- A mower's blade motor hangs in a round cup that slides up and down through the body's floor. This part keeps water and wet grass out of the body and off the slide.
- Datum: underside of the floor, on the cup's axis; depths downward, in mm.
- On the floor: a collar of 91 diameter, from 0 to 8 deep, with a 1.2 radius at its root. Inside it a guide of 85.3 diameter reaches 16 deep.
- On the cup: a smooth seat of 79.2 diameter and 12 height. Its top edge is 40 deep at a cutting height of 40, and moves from 20 to 55.
- Outside: a guard that moves with the cup leaves 113 diameter.
- The cup doesn't turn. It travels a few times a week, at 2 mm/s.
- Hose, grit, grass juice, frost.
- Yearly need: 3,000.

A lip on the sliding cup would wear in grit, so nothing slides here: a bellows is fixed to both sides and folds. EPDM stands weather and water.

The space between collar and seat changes from 12 to 47 mm. Three folds of 1.4 mm wall give a developed length of about 58, so the rubber unfolds and is never pulled taut. Closed, six flanks, the top one up to 1.7 thick, stack to about 9, which fits in 12. The folds run from 87 inside diameter, just clear of the guide, to 108 outside, within the guard.

Each cuff is 0.6 smaller than its seat and 1.6 thick, so it grips while a band clamp is closed on it. The lower one is 8 high. The upper one ends 1.2 short of the floor, to stay off the root radius.

It is pressed round a folded core and stripped off. The inner folds must stretch from 87 to 102.6 to pass the core's crests, which is 18% and easy for this rubber.

The model, in build123d:

```python
"""Lift seal. A bellows from the tub to the cup: nothing slides through a seal, and the guide stays clean.

The origin lies on the ground, on the cup's axis, and z points up: the underside of the tub's floor is at z = 114. Drawn at a cutting height of 40.
"""

import math
from build123d import *

SKIN_R = 1.2
FLOOR_Z = 114
CUP_Z = 62
CUP_SEAT_D, CUP_SEAT_H = 79.2, 12  # a seat without parting lines, for the bellows
TUB_COLLAR_D = 91
BELLOWS_T, BELLOWS_FOLDS, BELLOWS_ROOT, BELLOWS_CREST, CUFF_H, CUFF_T, CUFF_STRETCH = 1.2, 3, 44.5, 54, 8, 1.6, 0.3


def turned(*profile, arc=360):
    """A body of revolution about z through the points (r, z)."""
    return Solid.revolve(Face(Wire.make_polygon([(r, 0, z) for r, z in profile])), arc, Axis.Z)


def cuffs():
    """Inner radius and lower edge of the bellows' cuffs, on the cup and on the tub."""
    return (CUP_SEAT_D / 2 - CUFF_STRETCH, CUP_Z + CUP_SEAT_H - CUFF_H), (TUB_COLLAR_D / 2 - CUFF_STRETCH, FLOOR_Z - CUFF_H)


def bellows_line(t=0):
    """(r, z) up the inside of the bellows (t = 0) or up its outside (t = 1); it ends under the round root of the tub's collar."""
    (r0, z0), (r1, z1) = cuffs()
    low, high, flanks = z0 + CUFF_H + 2.5, z1 - 1, 2 * BELLOWS_FOLDS
    pitch = (high - low) / flanks
    wall = BELLOWS_T * math.hypot(pitch, BELLOWS_CREST - BELLOWS_ROOT) / pitch  # a flank's width along the radius; square to the middle flanks it leaves 1.4
    folds = [((BELLOWS_CREST - wall if k % 2 else BELLOWS_ROOT - 1) + t * wall, low + k * pitch) for k in range(1, flanks)]
    return [(r0 + t * CUFF_T, z0), (r0 + t * CUFF_T, z0 + CUFF_H - t * 0.8), *folds, (r1 + t * CUFF_T, z1 - 0.6 + t * 0.6), (r1 + t * CUFF_T, z1 + CUFF_H - SKIN_R)]


with BuildPart() as bellows:
    add(turned(*bellows_line(1), *reversed(bellows_line())))

result = bellows.part
```
